A 9 mm drive rod turns inside a steel tube in a robot's forearm, at up to 5,250 rpm. The tube is a drive shaft too and reaches about 5,730 rpm, at times the other way. At each end of the tube the rod sticks out and carries a pulley or a gear. This part supports the rod there.

The tube's end is bored to 16 mm and may be bored up to 65 mm deep. Drawn-cup needle bearings of 9 x 13 x 8 are to be used, with up to 0.05 mm of play each. The rod may tilt no more than 1.5 mrad. A 9 x 13 x 3 lip seal must close the inner end. Peak side pull from the belt is about 90 N. The part has to be set in the tube without distorting it, since the tube's wall is only 2 mm there. Two per robot, so 2,400 a year.

One needle bearing would let the rod tilt, so each end gets two, and the distance between them sets the angle. At 48 mm between centres, 0.05 mm of play allows 0.05 / 48 = 1.0 mrad, inside the limit of 1.5.

Both bearings share a single straight bore, which keeps them in line. The bush is turned from C45 and reamed through at 12.97 mm, for a light press on the 13 mm cups. Its length of 60 mm is the sum of the spacing, one bearing width, a 1 mm gap and the 3 mm seal.

The outside is 15.96 mm, 0.04 mm under the tube's bore. It is set with retaining compound, because a press fit would swell the thin tube. That leaves a 1.5 mm wall. Small chamfers of 0.3 mm at both ends lead in the cups and the bush itself.

CAD program (build123d, mm):

```python
"""End bush."""

import math
from collections import namedtuple
from build123d import *

X, Y, Z = Vector(1, 0, 0), Vector(0, 1, 0), Vector(0, 0, 1)
IRON_STOCK = 3
SLIP = 0.04  # play of the bush in the tube's bore, on the diameter, for the retaining compound
CUP_PRESS = 0.03
POINT = math.tan(math.radians(20))  # height of a 140 degree drill point for each mm of radius
Bearing = namedtuple("Bearing", "bore od width")
NEEDLE = Bearing(9, 13, 8)
ROD_SEAL = Bearing(9, 13, 3)


def frame(at, out, along=None):
    """A plane at a point, with z along out."""
    return Plane(origin=at, x_dir=along or (Y if abs(Vector(out).X) > 0.99 else X), z_dir=out)


def corners(points):
    """Each corner of a closed outline as its points: one if sharp, two if chamfered (a negative third size), three if rounded."""
    out = []
    for k, (u, v, *size) in enumerate(points):
        here = Vector(u, v)
        if not size or not size[0]:
            out.append([here])
            continue
        a, b = ((Vector(*points[j % len(points)][:2]) - here).normalized() for j in (k - 1, k + 1))
        half, r = math.radians(a.get_angle(b)) / 2, size[0]
        run = -r if r < 0 else r / math.tan(half)
        middle = [here + (a + b).normalized() * (r / math.sin(half) - r)] if r > 0 else []
        out.append([here + a * run, *middle, here + b * run])
    return out


def sketch(points, plane=Plane.XY):
    """The face within an outline of corners (u, v), (u, v, radius) or (u, v, -chamfer)."""
    spots = [[plane.from_local_coords(p) for p in corner] for corner in corners(points)]
    edges = []
    for here, there in zip(spots, spots[1:] + spots[:1]):
        if len(here) > 1:
            edges.append(Edge.make_three_point_arc(*here) if len(here) == 3 else Edge.make_line(*here))
        if (there[0] - here[-1]).length > 1e-6:
            edges.append(Edge.make_line(here[-1], there[0]))
    return Face(Wire(edges))


def box_of(u0, u1, v0, v1, r=0):
    return [(u0, v0, r), (u1, v0, r), (u1, v1, r), (u0, v1, r)]


def turned(outline, at=(0, 0, 0), out=Z, seam=None):
    """An outline of (radius, height) revolved about out."""
    plane = frame(at, out, seam)
    return Solid.revolve(sketch(outline, Plane(plane.origin, plane.x_dir, -plane.y_dir)), 360, Axis(plane.origin, plane.z_dir))


def rod(d, z0, z1, at=(0, 0, 0), out=Z, bore=0):
    return turned(box_of(bore / 2, d / 2, z0, z1), at, out)


def prism(points, plane, z0, z1):
    return Solid.extrude(sketch(points, plane.offset(z0)), plane.z_dir * (z1 - z0))


Seat = namedtuple("Seat", "at out d depth cored lead above", defaults=(0, 0, 0, IRON_STOCK + 1))  # round face or bore; with a lead-in it is a fit
Pocket = namedtuple("Pocket", "at out along length width r depth above", defaults=(0, IRON_STOCK + 1))
Spigot = namedtuple("Spigot", "at out d height outer topped", defaults=(True,))
Groove = namedtuple("Groove", "at out d width bore")
Spot = namedtuple("Spot", "at out d above")  # spot face
Notch = namedtuple("Notch", "at out along length")  # 90 degrees, 1 deep


def cutters(cut):
    """The room that a feature takes."""
    if isinstance(cut, Seat):
        r = cut.d / 2
        mouth = [(r, -cut.lead), (r + cut.lead, 0), (r + cut.lead, 0.01), (0, 0.01)] if cut.lead else [(r, cut.above), (0, cut.above)]
        return [turned([(0, -cut.depth), (r, -cut.depth), *mouth], cut.at, cut.out)]
    if isinstance(cut, Pocket):
        return [prism(box_of(-cut.length / 2, cut.length / 2, -cut.width / 2, cut.width / 2, cut.r), frame(cut.at, cut.out, cut.along), -cut.depth, cut.above)]
    if isinstance(cut, Spigot):
        r, top = cut.d / 2, cut.height + IRON_STOCK + 1
        crown = [(0, top), (0, cut.height), (r, cut.height, -0.5)] if cut.topped else [(r, top)]
        return [turned([(r, 0), (cut.outer / 2, 0), (cut.outer / 2, top), *crown], cut.at, cut.out)]
    if isinstance(cut, Groove):
        return [rod(cut.d, 0, cut.width, cut.at, cut.out)]
    if isinstance(cut, Spot):
        return [rod(cut.d, 0, cut.above, cut.at, cut.out)]
    if isinstance(cut, Notch):
        return [prism([(-1, 0), (0.5, -1.5), (0.5, 1.5)], frame(cut.at, cut.along, cut.out), -cut.length / 2, cut.length / 2)]
    r, top = cut.d / 2, cut.above + 0.01
    if cut.thread:
        mouth = [(r, -cut.thread[1]), (cut.thread[0] / 2, -cut.thread[1]), (cut.thread[0] / 2, top)]
    elif cut.sink:
        mouth = [(r, -cut.sink[1]), (cut.sink[0] / 2, -cut.sink[1]), (cut.sink[0] / 2, top)]
    else:
        mouth = [(r, top)]
    floor = [(0, -cut.depth - 1 - (r - 0.1) * POINT), (r - 0.1, -cut.depth - 1), (r - 0.1, -cut.depth)] if cut.reamed else [(0, -cut.depth - r * POINT)]
    return [turned([*floor, (r, -cut.depth), *mouth, (0, top)], spot, cut.out) for spot in cut.spots]


def machine(cuts):
    """Takes a list of features out of the piece being built."""
    for cut in cuts.values():
        add(cutters(cut), mode=Mode.SUBTRACT)


BUSH_LONG, END_BUSH_SEAT, STEADY_BUSH_D, NEEDLE_SPAN = 16, 16, 15.7, 48
END_BUSH_LONG = NEEDLE_SPAN + NEEDLE.width + 1 + ROD_SEAL.width
END_BUSH_TURNING, STEADY_BUSH_TURNING = (box_of((NEEDLE.od - CUP_PRESS) / 2, d / 2, 0, length, -0.3) for d, length in ((END_BUSH_SEAT - SLIP, END_BUSH_LONG), (STEADY_BUSH_D, BUSH_LONG)))
turning = END_BUSH_TURNING
cuts = {}

with BuildPart() as piece:
    add(turned(turning))
    machine(cuts)

result = piece.part
```
